In an optical module, a short fibre stub meets the plug's ferrule. This part carries the stub and ties it to the case and to the optical box behind. Measure from the stub's polished face, positive toward the box, in mm.
- Stub: steel bush, 2.01 diameter, from 2.4 to 5.2, with a collar 2.6 x 0.4 in front of it; pressed in from the front.
- Barrel: 2.92 diameter, pressed in after the stub, its end at 2.0 against the collar.
- Case: a split saddle 5.1 in diameter with its rear shoulder at 1.0, then a 4.1 passage. The plug's spring pushes up to 10 N toward the box.
- A sleeve of 3.0 bore and 4.0 outside, nominally from 3.4 to 6.4, must slide 0.5 either way during alignment, then be laser-welded.
- Two per module, 100,000 a year.

Concentric press fits and a weld point to a turned part in 304 stainless. The socket, bore and flange are cut in one chucking, so they share an axis.

The flange, 5 in diameter and 1.0 thick, bears on the saddle's shoulder. Outside the 4.1 passage, and less the ramps at the saddle's split, that leaves about 5.5 mm², so 10 N is under 2 MPa and none of it reaches the weld.

The front socket is 2.9 H7 and 2.4 deep: 2.0 for the barrel plus 0.4 for the collar. The collar therefore seats on the socket's floor and the barrel shuts it in. The 2.0 bore behind grips the bush.

The neck, 4.0 in diameter, leaves 0.55 of wall round the socket. It ends at 2.9, which gives the sleeve its 0.5 forward. The tail is 2.98, a 0.02 slip fit, and runs to 5.4, so the sleeve stays on about 2 mm of it in the middle position.

The part in FreeCAD (millimetres):

```python
"""Stub holder."""

import FreeCAD as App
import Part
from FreeCAD import Vector

FLANGE_D, FLANGE_L, NECK_D, NECK_L, TAIL_D, HOLDER_L, CHAMFER = 5, 1, 4, 2.9, 3, 5.4, 0.1
CASE_D = 2.9
CASE_IN = 2
STUB_BORE = 2
COLLAR_T = 0.4
SOCKET_L = CASE_IN + COLLAR_T
SLIP = 0.02

holder = Part.makeCylinder(FLANGE_D / 2, FLANGE_L)
for d, length in ((NECK_D, NECK_L), (TAIL_D - SLIP, HOLDER_L)):
    holder = holder.fuse(Part.makeCylinder(d / 2, length))
holder = holder.removeSplitter()

end_edges = [
    e for e in holder.Edges
    if e.CenterOfMass.z < 1e-4 or e.CenterOfMass.z > HOLDER_L - 1e-4
]
holder = holder.makeChamfer(CHAMFER, end_edges)

socket = Part.makeCylinder(CASE_D / 2, SOCKET_L + 1, Vector(0, 0, -1))
bore = Part.makeCylinder(STUB_BORE / 2, HOLDER_L + 2, Vector(0, 0, -1))

result = holder.cut(socket).cut(bore)
Part.show(result)
```
